Two track frames run back past the hull of a small robot, and their rear ends need tying together so that they stay parallel. The frames are upright plates 6 mm thick with inner faces 290 mm apart, and each has a 6.6 mm hole on the common axis where the tie belongs. When the robot turns on the spot its belts scrub sideways, with up to 111 N at one frame. The battery is pulled out rearward underneath, its top 11 mm below that axis, and must not catch. Indoor use with dust and drips; 50 are needed a year.

A round bar between the frames does this with the fewest cuts: 290 mm long, with an M6 thread 12 mm deep in each end for a screw through the frame. The square end faces set the frames' distance.

The load hardly matters. At the threads the section is π/4 × (14² - 6²) = 126 mm², so 111 N gives less than 1 MPa, and a 14 mm bar of this length buckles only at about 15 kN. The diameter comes from the thread and the battery. 14 mm leaves 4 mm of metal round the M6, and 4 mm of air over the battery.

I take 6061 bar, faced and tapped on the lathe and anodised black. Steel would weigh nearly three times as much and bring nothing.

CAD program (build123d, mm):

```python
"""Tie bar."""

from build123d import *

RIGHT, LEFT = SIDES = (-1, 1)
PITCH = {3: 0.5, 4: 0.7, 5: 0.8, 6: 1.0, 8: 1.25}
CORE = {3: 2.5, 4: 3.3, 5: 4.2, 6: 5.0, 8: 6.8}
HULL_X = 115
POST_D = 30
FRAME_X = HULL_X + POST_D
TIE_D = 14
DOWN = (Align.CENTER, Align.CENTER, Align.MAX)


def facing(point, way, x_dir=None):
    return Plane(origin=point, x_dir=x_dir, z_dir=way).location


def holes(places, d, depth):
    """Holes that run down the -Z of each place."""
    with Locations(*places):
        Cylinder(d / 2, depth, align=DOWN, mode=Mode.SUBTRACT)


def threads(places, size, depth):
    """Blind threads, with the tap drill's run-on."""
    holes(places, size, depth)
    holes(places, CORE[size], depth + 2 * PITCH[size])


TIE_THREAD = 12

with BuildPart() as bar:
    Cylinder(TIE_D / 2, 2 * FRAME_X)
    threads([facing((0, 0, side * FRAME_X), (0, 0, side)) for side in SIDES], 6, TIE_THREAD)

result = bar.part
```
